The guard door of a bench-top plate store hangs on an upright at the front right corner. That upright is your part; it also holds the roof at its height.

Measure from the deck's front right corner: x to the left, y to the rear, z up from the deck. The roof's underside is at z = 642. One M4 screw from below and one from above come in at x = 7.5, y = 7.5, each reaching 6 mm into the upright. The end pane's front edge is at y = 15 and the shut door's edge at x = 16. Two stop hinges lie on the front face, with M3 screws at x = 6, z = 14, 28, 614 and 628, reaching in 10 mm. Their pin is at x = 15.5, and their leaves end at x = 0.

The worst load is a 20 N push on the open door's free edge, 365 mm from the pin, against the hinges' stop: 7.3 N m. Surfaces are wiped with ethanol. We build 150 a year.

Everything this upright does is hold screws, so it is a solid 15 mm square bar of 6063-T6, sawn to 642 mm, drilled, tapped and anodised. The bar fills the corner up to the end pane and leaves 1 mm to the door's edge.

The door's stop sets the load. The hinge leaf pries about its outer edge, 6 mm from the screws, so each of the four sees 7,300 / 4 / 6 = about 300 N. A thin tube wall would give an M3 screw only a few turns. The solid bar has threads 11 mm deep, so the screws hold over their full 10 mm, and the drilled core still ends 2.5 mm before the back face.

The M4 threads in the ends are kept to 8.1 mm, with the core drilled to 10.2 mm. The nearest hinge thread begins 12.5 mm from the end and crosses the bar's middle, so a much deeper end hole would run into it.

The model, in build123d:

```python
"""Hinge jamb, about the middle of its foot: x to the right, y to the rear, z up from the deck."""

from build123d import *

PITCH = {3: 0.5, 4: 0.7, 5: 0.8, 6: 1, 8: 1, 10: 1.5}  # M8 is the fine thread, M8 x 1
GUARD_W = 400
GUARD_L = 386
PANE_H = 642
JAMB = 15
GUARD_THREAD = (4, 8.1)
GX, GY = GUARD_W / 2, GUARD_L / 2
JAMBS = [(x, JAMB / 2 - GY) for x in (JAMB / 2 - GX, GX - JAMB / 2)]
HINGE_T = 9
HINGE_ZS = (21, PANE_H - 21)
HINGE_PITCH = 14
HINGE_AT = (GX - JAMB - 0.5, -GY - HINGE_T / 2)
LEAF_FIXED = (15.5, 9.5)
DOWN = Rot(180, 0, 0)
SOUTH = Rot(90, 0, 0)
ON_FLOOR = (Align.CENTER, Align.CENTER, Align.MIN)
HINGE_SCREW_ZS = [z + k * HINGE_PITCH / 2 for z in HINGE_ZS for k in (-1, 1)]


def tap(m, places, depth):
    """Blind thread; the core hole goes three pitches deeper."""
    with Locations(*places):
        CounterBoreHole((m - PITCH[m]) / 2, m / 2, depth, depth + 3 * PITCH[m])


def bar(side, length, m, depth):
    """Square bar with a thread in each end."""
    with BuildPart() as stick:
        Box(side, side, length, align=ON_FLOOR)
        tap(m, [DOWN, Pos(0, 0, length)], depth)
    return stick.part


with BuildPart() as jamb:
    add(bar(JAMB, PANE_H, *GUARD_THREAD))
    tap(3, [Pos(HINGE_AT[0] + LEAF_FIXED[1] - JAMBS[1][0], -JAMB / 2, z) * SOUTH for z in HINGE_SCREW_ZS], 11)

result = jamb.part
```
